Close the rear end of a 10 mm air cylinder so that it can be opened for a new piston seal. 10,000 a year. Positions are measured rearward from the cover's inner face.
- Cylinder: bore 10.0 up to 3.29, then a 30° cone (to the axis) to 11.0 at 4.15.
- An 11 x 1 bore retaining ring bears on the cover at 5.75; its groove runs from 5.65 to 6.75 and must always be reachable.
- Seal: one O-ring, 8 x 1, which mustn't be cut on the way in.
- A soft bumper sits on the inner face: 7.5 outside, 2 thick, with a 0.7 lip of 3.7 bore next to the cover and a 4.8 bore beyond. It must snap on and stay, and be able to give 0.55.
- Load outward: 82 N at proof pressure, or 180 N when the piston lands.

All the features share one axis, so the cover is turned from 6061-T6 bar and anodised. It needs no thread: pressure and piston both push it against the ring.

The nose, 9.9 across and 3.4 long, carries the O-ring into the bore itself. On its 8.4 groove the ring measures 10.4, so it passes the 11.0 mouth untouched, and the cone then closes it gently. In the bore the 1 mm cord is squeezed to 0.8.

A matching cone leads to the 10.9 head. It stands 0.2 clear of the cylinder's cone. The cover can therefore always go far enough in for the ring to find its groove, while the cone still stops it from sliding into the bore.

A spigot 3.8 across, with a 4.5 barb, holds the bumper. The space behind the barb is 0.9 for the 0.7 lip. The spigot ends at 1.4, so the bumper can give 0.6 before metal meets metal.

The part in build123d (millimetres):

```python
"""Rear cover."""

import math
from build123d import *

BORE = 10
STROKE = 30  # as sold: +1 / 0
OVERSTROKE = 0.4  # with the bumpers' give, it puts the stroke in the middle of that band
TRAVEL = STROKE + OVERSTROKE
LEAD_IN = 0.3  # chamfer on what is put into something
SEAL_LEAD_ANGLE = 30  # to the axis: the seals' lead-ins on bore, rod and cover
BODY_L = STROKE + 35
FRONT_WALL = 11.6  # it carries the rod's seal and bush, which both go in through the bore
COVER_SEAT_D = 11
RING_T = 1
RING_GROOVE_W = 1.1
RING_EDGE = 1
RING_GROOVE_X = BODY_L - RING_EDGE - RING_GROOVE_W
BUMPER_T = 2
MAGNET_T = 2
WASHER_T = 1
WASHER_SQUEEZE = 0.25
HOLDER_FLANGE = 1
PISTON_L = 4
HUB_L = 3.5
EDGE = 0.1  # broken edge on a narrow seat
HOLDER_X = FRONT_WALL + BUMPER_T
HOLDER_L = HOLDER_FLANGE + MAGNET_T + WASHER_T - WASHER_SQUEEZE
PISTON_X = HOLDER_X + HOLDER_L
COVER_HEAD_D = COVER_SEAT_D - 0.1
COVER_NOSE_D, COVER_NOSE_L = BORE - 0.1, 3.4  # it carries the O-ring into the bore itself, clear of the retaining ring's groove
SPIGOT_D, SPIGOT_L = 3.8, 1.4  # carries the rear bumper
BARB_D, BARB_L = 4.5, 0.5
ORING_GROOVE_D, ORING_GROOVE_W = 8.4, 1.4
COVER_X = PISTON_X + PISTON_L + HUB_L + TRAVEL + BUMPER_T  # its inner face, from the cylinder's front face: the piston meets the rear bumper at the end of its travel
COVER_L = RING_GROOVE_X + RING_GROOVE_W - RING_T - COVER_X
ORING_AT = COVER_NOSE_L / 2


def lead_length(large, small):
    """Length of a seal's lead-in between two diameters."""
    return (large - small) / 2 / math.tan(math.radians(SEAL_LEAD_ANGLE))


def circles(part, radius, z=None):
    """The round edges of that radius on a turned piece, at one height or at all."""
    return [e for e in part.edges().filter_by(GeomType.CIRCLE) if abs(e.radius - radius) < 1e-4 and (z is None or abs(e.arc_center.Z - z) < 1e-4)]


with BuildPart() as cover:
    with BuildSketch(Plane.XZ):
        Polygon(
            (0, -SPIGOT_L), (BARB_D / 2, -SPIGOT_L), (BARB_D / 2, BARB_L - SPIGOT_L), (SPIGOT_D / 2, BARB_L - SPIGOT_L),
            (SPIGOT_D / 2, 0), (COVER_NOSE_D / 2 - LEAD_IN, 0), (COVER_NOSE_D / 2, lead_length(2 * LEAD_IN, 0)),
            (COVER_NOSE_D / 2, COVER_NOSE_L), (COVER_HEAD_D / 2, COVER_NOSE_L + lead_length(COVER_HEAD_D, COVER_NOSE_D)),
            (COVER_HEAD_D / 2, COVER_L), (0, COVER_L), align=None)
        with Locations((ORING_GROOVE_D / 2, ORING_AT)):
            Rectangle(BORE, ORING_GROOVE_W, align=(Align.MIN, Align.CENTER), mode=Mode.SUBTRACT)
    revolve(axis=Axis.Z)
    chamfer(circles(cover, BARB_D / 2, -SPIGOT_L), LEAD_IN)
    chamfer(circles(cover, COVER_HEAD_D / 2, COVER_L), EDGE)

result = cover.part
```
